A circuit board with 230 V copper lies 5 mm above the earthed steel floor of a power strip, and something must keep solder ends and loose strands off the steel. With x from the case's middle and y back from its front, the board reaches from x -188 to 76 and to y 105, with mains only in its rear half; the floor is flat to y 99.3, then rises 1 mm at 10 degrees to y 105 and runs on level. Posts up to 6.4 mm across stand at x -183 and 71.5, y 28 and 95, and at (-75.5, 38), (-3.8, 61) and (-75.5, 89.5), and a 6.3 mm nut at (0, 109.5). One is needed in each of 4,000 strips a year.

A flat sheet with a few holes suits a steel-rule die, which costs little at this volume. I choose self-adhesive, flame-retardant polycarbonate film, 0.5 mm thick: stiff enough to resist a sharp solder end, and thin enough to leave 4.5 mm under the board, or 3.5 past the rise.

It runs from x -190 to 79 and from y 21 to 110, so it passes the board's edges by 2 to 5 mm on three sides. In front it stops at y 21, well ahead of the mains half.

The holes are 7.5 mm and clear the widest post by about half a millimetre all round. At the rear edge a square notch of the same width clears the nut. Over the floor's rise the film is creased warm to the same 10 degrees. Laid flat, it would bridge the step and lift.

The part in FreeCAD (millimetres):

```python
"""Insulator. Lies under all the mains copper, and follows the floor up its joggle."""

import FreeCAD as App
import Part
from FreeCAD import Vector
from math import radians, tan

WIDTH = 440
T = 1  # sheet
SEAM_Y = 105
LAP = 18
JOGGLE_ANGLE = 10
JOGGLE_RUN = T / tan(radians(JOGGLE_ANGLE))
SCREW_XS = (-194, 0, 194)
SEAM_SCREW_Y = SEAM_Y + 4.5
BLOCK_XS, OUTLET_PITCH = (-122.3, -15.6), 23.8
LIVE = (-2, -7)
GANG = [(k - 1.5) * OUTLET_PITCH for k in range(4)]
OUTLET_XS = [block + x for block in BLOCK_XS for x in GANG]
SPACER_AT = (-75.5, 89.5)  # the widest post, a hexagon
LINK_XS = [x + LIVE[0] for x in OUTLET_XS]
LINK_CLAMPS = [(x + 1.9, 78) for x in LINK_XS]
OUTLET_POSTS = [(x, y) for x in (-183, 71.5) for y in (28, 95)] + [(SPACER_AT[0], 38), (LINK_CLAMPS[6][0], 61)]
INSULATOR, INSULATOR_T, INSULATOR_R, INSULATOR_HOLE = (-190, 21, 79, 110), 0.5, 2, 7.5


def plate(corners, radius, thickness):
    """A rounded rectangle between two corners."""
    x0, y0, x1, y1 = corners
    box = Part.makeBox(x1 - x0, y1 - y0, thickness, Vector(x0, y0, 0))
    return box.makeFillet(radius, [e for e in box.Edges if abs(e.Curve.Direction.z) > 0.5])


# the bent sheet: its underside and top, with the corners of the joggle
shift = INSULATOR_T / 2 * tan(radians(JOGGLE_ANGLE / 2))
foot, head = SEAM_Y - JOGGLE_RUN, SEAM_Y
under = [(0, 0), (foot + shift, 0), (head + shift, T), (SEAM_Y + LAP, T)]
top = [
    (0, INSULATOR_T),
    (foot - shift, INSULATOR_T),
    (head - shift, T + INSULATOR_T),
    (SEAM_Y + LAP, T + INSULATOR_T),
]
outline = [Vector(-WIDTH / 2, y, z) for y, z in under + top[::-1] + under[:1]]
sheet = Part.Face(Part.makePolygon(outline)).extrude(Vector(WIDTH, 0, 0))
for (y, z), radius in (
    (top[1], INSULATOR_R),
    (under[2], INSULATOR_R),
    (under[1], INSULATOR_R + INSULATOR_T),
    (top[2], INSULATOR_R + INSULATOR_T),
):
    corner = Vector(0, y, z)
    edge = min(sheet.Edges, key=lambda e: e.CenterOfMass.distanceToPoint(corner))
    sheet = sheet.makeFillet(radius, [edge])

holes = [
    Part.makeCylinder(INSULATOR_HOLE / 2, 4 * T, Vector(x, y, -2 * T))
    for x, y in OUTLET_POSTS + [SPACER_AT]
]
# clears the middle seam nut
notch = Part.makeBox(
    INSULATOR_HOLE,
    INSULATOR_HOLE,
    4 * T,
    Vector(SCREW_XS[1] - INSULATOR_HOLE / 2, SEAM_SCREW_Y - INSULATOR_HOLE / 2, -2 * T),
)

result = plate(INSULATOR, 3, INSULATOR_T + T).cut(holes + [notch]).common(sheet).removeSplitter()
Part.show(result)
```
